- Two of these plates form a fork at the lower end of a scissor-lift arm and hold its roller. There are two arms, so 480 plates a year.
- Datum: the roller's axle, a 35 mm pin. The roller is 102 mm in diameter and 59 mm wide, and runs on a flat strip.
- Arm: tube 60 mm wide and 100 mm high, its corners rounded with 16 mm, ending 70 mm behind the axle.
- On the outer plate a 70 mm bronze washer, 3 mm thick, runs against a fixed guide 12 mm out from the arm's side.
- To the inner plate a cross tube, 120 mm long in the arm's direction and 80 mm high, is welded 135 mm behind the axle. At rated load it brings 39 kN and 7.3 kNm from the lift ram.
- The roller adds about 4.5 kN per plate.
- Mud and grit.

The arm is 60 mm wide and the roller 59 mm, so flat plates on the arm's sides make the fork with 1 mm of play. They are laser-cut from S355. At 8 mm thick the outer plate, with its washer, leaves 1 mm to the guide.

Each plate runs 230 mm back from the axle and laps the arm by 160 mm, behind the whole cross tube. A plate that only widens from the nose to a tail 84 mm high would be too low to weld. Behind the 80 mm high cross tube it would measure 79 to 83 mm, which leaves a fillet at most 1.4 mm to stand on. The arm's flat side is only 68 mm high, so the plate's long edges would lie over its rounded corners, up to 2 mm clear of them.

So the plate is 100 mm high, like the arm, from 70 to 230 mm behind the axle. There it clears the track as the arm does. The tube's fillets have 10 mm above and below, and the grooves between the plate's long edges and the arm's corners are welded flush, with a throat of at least 5 mm. The ram's torque and force become 7.3 kNm / 100 mm + 39 kN / 2 = 93 kN along each long edge, or 116 MPa over 160 x 5 mm. That is about half of what a weld in S355 may carry in shear.

The nose has a 38 mm radius. That backs the 70 mm washer fully and stays 13 mm above the roller's track. The 35 mm hole is drilled in line with its fellow after welding, because weld shrinkage would put two finished holes out of line.

The part in CadQuery (millimetres):

```python
"""Roller cheek."""

import math
import cadquery as cq

CHEEK_T = 8
CHEEK_L = 230
LAP_H, LAP_FROM = 100, 70  # as high as the arm, from the arm's end back; seats the welds of arm and cross tube
PIVOT_PIN = (35, 90.5)


def lug(plane, centre, radius, *corners):
    """A plate with a round end about centre; its other corners run anticlockwise."""
    def tangent(corner, side):
        dx, dy = corner[0] - centre[0], corner[1] - centre[1]
        angle = math.atan2(dy, dx) + side * math.acos(radius / math.hypot(dx, dy))
        return centre[0] + radius * math.cos(angle), centre[1] + radius * math.sin(angle)
    start, end = tangent(corners[-1], 1), tangent(corners[0], -1)
    flat = cq.Workplane(plane).moveTo(*end)
    for point in (*corners, start):
        flat = flat.lineTo(*point)
    return flat.tangentArcPoint(end, relative=False).close()


def make_roller_cheek():
    return (
        lug("YZ", (0, 0), 38, (-LAP_FROM, LAP_H / 2), (-CHEEK_L, LAP_H / 2), (-CHEEK_L, -LAP_H / 2), (-LAP_FROM, -LAP_H / 2))
        .extrude(CHEEK_T / 2, both=True)
        .cut(cq.Workplane("YZ").circle(PIVOT_PIN[0] / 2).extrude(CHEEK_T, both=True))
    )


result = make_roller_cheek()
```
